Each long side of a small quadcopter needs something to keep its two propellers off walls in light touches. Work on the left side, in mm from the floor midway between the four rotors: the axes are at (33.6, ±33.6), and the right side is the same after half a turn.

It's carried by the two motor holders and comes off by hand, downward. Each holder is a round cup, 10.15 across at z 8.7 and 10.27 at z 13.6, where ledges stop anything pushed up. Two beads, 0.2 high and 2.2 long, stand out at z 10.9, across the arm. The arm, 6.7 wide, leaves the cup toward the craft's centre, with its underside at z 11.2. On the opposite side a screw head, 2.5 across, hangs down to z 13.3, 7 from the axis.

The propellers are 49 across, with their tips near z 27. The whole craft must fit in 150 x 150 x 35. Weight counts. 40,000 a year.

Because the right side repeats after half a turn, a guard that is symmetrical front to back serves both sides from one mould.

A band 3.2 mm high and 0.75 mm thick runs 156 degrees round each rotor and curves inward between them. At 31 mm from the axis it stays 6.5 mm from the blade tips, and the craft comes to 133 mm square. The band is that thin to save weight; I estimate that it yields to about 1 N, so it fends off light touches only.

Two spokes per rotor carry it. They stand on edge, 1.05 mm thick at the foot and 0.7 mm at the top, and so block little of the air.

The collars have the cups' taper and are 0.04 mm tight on the radius. They wedge on as they are pushed up, and pockets catch the beads. A saddle clears the arm and a step clears the screw head. Nylon lets the collars stretch and the band spring back.

CAD program (CadQuery, mm):

```python
"""Guard. The left guard as it sits; the right one is the same piece, turned round."""

import math
import cadquery as cq

REACH = 47.5  # centre to rotor axis
ROTOR = REACH / math.sqrt(2)  # the same, along x and y
ARMS = (-45, -135, 135, 45)  # front left, front right, rear right, rear left
SEAM = 15.6  # height at which the arm is widest
PLAY = 0.1  # a side, between mouldings that are laid together
ARM_HALF, ARM_DOWN, ARM_END = 3.35, 4.4, 36.3
SCREW_HEAD_HIGH = 1.1
CLEAR = 1.6
LONG_SCREW = 5
CUP = 5.15
CUP_DRAFT = 0.7  # degrees; the guard's collar has the same taper
WAIST = 13.6
FLANGE_UNDER = 14.9
EAR_AT, EAR, EAR_TOP = 7, 3.1, 19.4
EAR_UNDER = EAR_TOP - LONG_SCREW  # the screw's tip ends flush
BEAD_Z = 10.9
BEAD = 0.2
BEAD_LONG = 2.2
BAND_IN, BAND_OUT, BAND_UNDER, BAND_TOP, BAND_THICK = 31, 32.9, 24.3, 27.5, 0.75
WAIST_X = 65.4  # centre of the inward curve
BAND_END, SPOKES, SPOKE_ROOT, SPOKE_TIP = 109, (0, 69), 1.05, 0.7  # degrees from +x, about a rear rotor; thicknesses
SPOKE_UNDER = [(16, 10.3), (21.4, 11.9), (25.2, 16), (28.5, 20.8), (31.6, 24.5)]
SPOKE_OVER = [(15.5, WAIST), (21, 15.2), (24.8, 18.8), (28.3, 22.7), (32.3, 27)]
COLLAR, COLLAR_UNDER, COLLAR_TIGHT = 6.05, 8.7, 0.04
PIP, PIP_HIGH = 0.75, 0.7  # under the middle of the inward curve


def turn(body, angle):
    """The body turned about the z axis."""
    return body.rotate((0, 0, 0), (0, 0, 1), angle)


def post(x, y, d, z0, z1, draft=1.0):
    """A round boss or hole, d across at z0, that narrows toward z1."""
    high = abs(z1 - z0)
    return cq.Solid.makeCone(
        d / 2,
        d / 2 - high * math.tan(math.radians(draft)),
        high,
        cq.Vector(x, y, z0),
        cq.Vector(0, 0, math.copysign(1, z1 - z0)),
    )


def turned(points):
    """A profile of (radius, z) points turned about z."""
    return cq.Workplane("XZ").polyline(points).close().revolve(360, (0, 0, 0), (0, 1, 0))


def cup_radius(z):
    return CUP - (FLANGE_UNDER - z) * math.tan(math.radians(CUP_DRAFT))


def waist_angle():
    """Where the band leaves a rotor's arc for the inward curve, in degrees from +x."""
    return math.degrees(math.atan2(ROTOR, WAIST_X - ROTOR))


def band(x, y, way, first, sweep):
    """The band's leaning section swept about an arc's centre; way -1 on the inward curve."""
    at = lambda r, z: (r if way > 0 else math.hypot(ROTOR, WAIST_X - ROTOR) - r, z)
    middle = ((BAND_IN + BAND_OUT) / 2 + 0.15, (BAND_UNDER + BAND_TOP) / 2)
    body = (
        cq.Workplane("XZ")
        .moveTo(*at(BAND_IN, BAND_UNDER + 0.3))
        .lineTo(*at(BAND_IN, BAND_UNDER))
        .lineTo(*at(BAND_IN + BAND_THICK, BAND_UNDER))
        .threePointArc(at(middle[0] + BAND_THICK / 2, middle[1] - 0.15), at(BAND_OUT, BAND_TOP - 0.3))
        .lineTo(*at(BAND_OUT, BAND_TOP))
        .lineTo(*at(BAND_OUT - BAND_THICK, BAND_TOP))
        .threePointArc(at(middle[0] - BAND_THICK / 2, middle[1] + 0.15), at(BAND_IN, BAND_UNDER + 0.3))
        .close()
        .revolve(sweep, (0, 0, 0), (0, 1, 0))
    )
    return turn(body, first).translate((x, y, 0))


def spoke():
    """From the collar out along x and up to the band; it thins toward the top."""
    side = (
        cq.Workplane("XZ")
        .moveTo(*SPOKE_UNDER[0])
        .lineTo(CUP, SPOKE_UNDER[0][1])
        .lineTo(CUP, WAIST)
        .lineTo(*SPOKE_OVER[0])
        .spline(SPOKE_OVER, tangents=[(1, 0), (0.66, 0.75)])
        .lineTo(*SPOKE_UNDER[-1])
        .spline(SPOKE_UNDER, tangents=[(1, 0), (0.62, 0.78)])
        .wire()
        .extrude(SPOKE_ROOT, both=True)
    )
    section = (
        cq.Workplane("YZ")
        .polyline([
            (-SPOKE_ROOT / 2, COLLAR_UNDER),
            (SPOKE_ROOT / 2, COLLAR_UNDER),
            (SPOKE_TIP / 2, BAND_TOP),
            (-SPOKE_TIP / 2, BAND_TOP),
        ])
        .close()
        .extrude(BAND_OUT)
    )
    return side.intersect(section)


def bead_room():
    """Two pockets in a rear collar, open below, for the pod's beads."""
    reach, top = cup_radius(BEAD_Z) + BEAD + PLAY, BEAD_Z + BEAD_LONG / 2
    room = turned([(0, COLLAR_UNDER), (reach, COLLAR_UNDER), (reach, top - 0.2), (reach - 0.4, top), (0, top)])
    return room.intersect(cq.Workplane("XY").box(3, 2 * COLLAR, WAIST, centered=(True, True, False)))


# collar and ear, laid along x and then turned to the rear left arm
collar = (
    cq.Workplane("XY", origin=(REACH, 0, COLLAR_UNDER))
    .circle(COLLAR)
    .extrude(WAIST - COLLAR_UNDER)
    .moveTo(EAR_AT - 1, 0)
    .slot2D(2 + EAR, EAR)
    .extrude(WAIST - COLLAR_UNDER)
    .moveTo(EAR_AT, 0)
    .circle(CLEAR / 2)
    .cutBlind(WAIST - COLLAR_UNDER)
)
cup = turned([
    (0, COLLAR_UNDER),
    *[(cup_radius(z) - COLLAR_TIGHT, z) for z in (COLLAR_UNDER, WAIST - 0.4)],
    (CUP + 0.15, WAIST),
    (0, WAIST),
]).translate((REACH, 0, 0))

# saddle under the pod's neck
saddle = (
    cq.Workplane("YZ", origin=(ARM_END, 0, SEAM))
    .ellipse(ARM_HALF + PLAY, ARM_DOWN + PLAY)
    .extrude(REACH - ARM_END)
)

# step under the pod screw's head
step_under = EAR_UNDER - SCREW_HEAD_HIGH - 2 * PLAY
step = cq.Workplane("XY", origin=(REACH, 0, step_under)).box(
    EAR_AT + EAR, EAR + 2 * PLAY, WAIST - step_under, centered=(False, True, False)
)

start = waist_angle()
guard = band(ROTOR, ROTOR, 1, -start, start + BAND_END)
for angle in SPOKES:
    guard = guard.union(turn(spoke(), angle).translate((ROTOR, ROTOR, 0)))
guard = guard.union(turn(collar, ARMS[3]))
for room in (cup, bead_room().translate((REACH, 0, 0)), saddle, step):
    guard = guard.cut(turn(room, ARMS[3]))

guard = (
    guard.mirror("XZ", union=True)
    .union(band(WAIST_X, 0, -1, 180 - start, 2 * start))
    .union(post(
        WAIST_X - math.hypot(ROTOR, WAIST_X - ROTOR) + BAND_IN + BAND_THICK / 2,
        0,
        PIP - 0.03,
        BAND_UNDER + 0.1,
        BAND_UNDER - PIP_HIGH,
        6,
    ))
)

result = guard
```
